Between the motor and the greased gear of a robot joint sits a fixed wall. It holds the rotor's rear bearing and centres the gear on the housing. Depths run from the gear's flange face toward the motor.

- Housing: 100 mm outside, bore 85.04 mm, front face at depth 2.
- Gear: spigot 83 mm in diameter, reaching to depth 3.
- O-ring 83 × 1 mm round the root of that spigot.
- Bearing 25 × 32 × 4 mm, depth 3.5 to 7.5, pushed toward the motor by a 30 N spring.
- Motor winding from depth 6, between diameters 60 and 82 mm; magnets from depth 11.
- The shaft behind the bearing is 27 mm thick.
- Six M4 bolts and two M3 screws pass on a 92 mm circle, the M3 midway between M4 bolts. The clamped stack carries 260 N m.
- 550 a year.

Only 3 mm lie between the end of the gear's spigot and the winding, so the part becomes a shallow dish, 8.5 mm deep overall. I turn it from 42CrMo4 bar, bore, recess and spigot in line, and drill the rim in a jig. Steel suits a rim clamped in a 260 N m joint, and it expands with the bearing.

The rim is 2 mm thick. Behind it an 85 mm spigot enters the housing, and its 83.04 mm recess takes the gear; the wall between them is only 1 mm, but both neighbours support it. The web is 2 mm thick and stays 0.5 mm off the winding.

The bearing sits in a 32.02 mm bore inside a 35 mm boss, which reaches into the free space within the winding. A 1 mm lip with a 30 mm opening takes the spring's 30 N and clears the shaft. A 1.4 mm chamfer at the recess's mouth is the O-ring's gland, which the ring fills to 80 %.

CAD program (OpenSCAD, mm):

```openscad
// Large shield. z = 0 is the joint's output face and the motor lies toward -z; the gear's flange face, depth 0, is at z = -27.

$fn = 192;

race = 32;
overhang = 5;

d = 100;
half = 31;
bolts = 6;
bolt_circle = 92;
cup = 80;
stack = 9;

RACE_WIDTH = 4;
BRAKE = 7;
SLIDE_FIT = 0.04;

// ISO 273, medium series
bolt_clear = 4.5;   // M4
clamp_clear = 3.4;  // M3

// Heights along the unit's axis
foot = -2 * half;
board = foot + 3;        // the driver board's front face
bulkhead = board + 4.5;  // its front face, on which the brake stands inside the winding
middle = bulkhead + BRAKE + 0.5 + stack / 2;
web = middle + stack / 2 + overhang + 2.5;  // the front of the shield's web, and of the bearing in it
shield = web + 3.5;
housing = web + 1.5;

register = cup + 5;  // the diameter on which housing and shield are centred
seal_d = cup + 3;

c = 0.3;
r = d / 2;
lip = overhang / 5;
spigot = register / 2;
recess = (seal_d + SLIDE_FIT) / 2;
seat = (race + 0.02) / 2;
back = web - RACE_WIDTH;

// Holes spread evenly on the bolt circle, right through the shield.
module drilled(count, hole_d, start = 0) {
    for (k = [0 : count - 1])
        rotate([0, 0, start + 360 * k / count])
            translate([bolt_circle / 2, 0, foot])
                cylinder(d = hole_d, h = -foot);
}

difference() {
    rotate_extrude()
        polygon([
            [recess + 1.4, shield],
            [r, shield],
            [r, housing],
            [spigot, housing],
            [spigot, web - 2 + c],
            [spigot - c, web - 2],
            [race / 2 + 1.5, web - 2],
            [race / 2 + 1.5, back - lip],
            [race / 2 - 1, back - lip],
            [race / 2 - 1, back],
            [seat, back],
            [seat, web - c],
            [seat + c, web],
            [recess, web],
            [recess, shield - 1.4]
        ]);

    drilled(bolts, bolt_clear);
    drilled(2, clamp_clear, 180 / bolts);
}
```
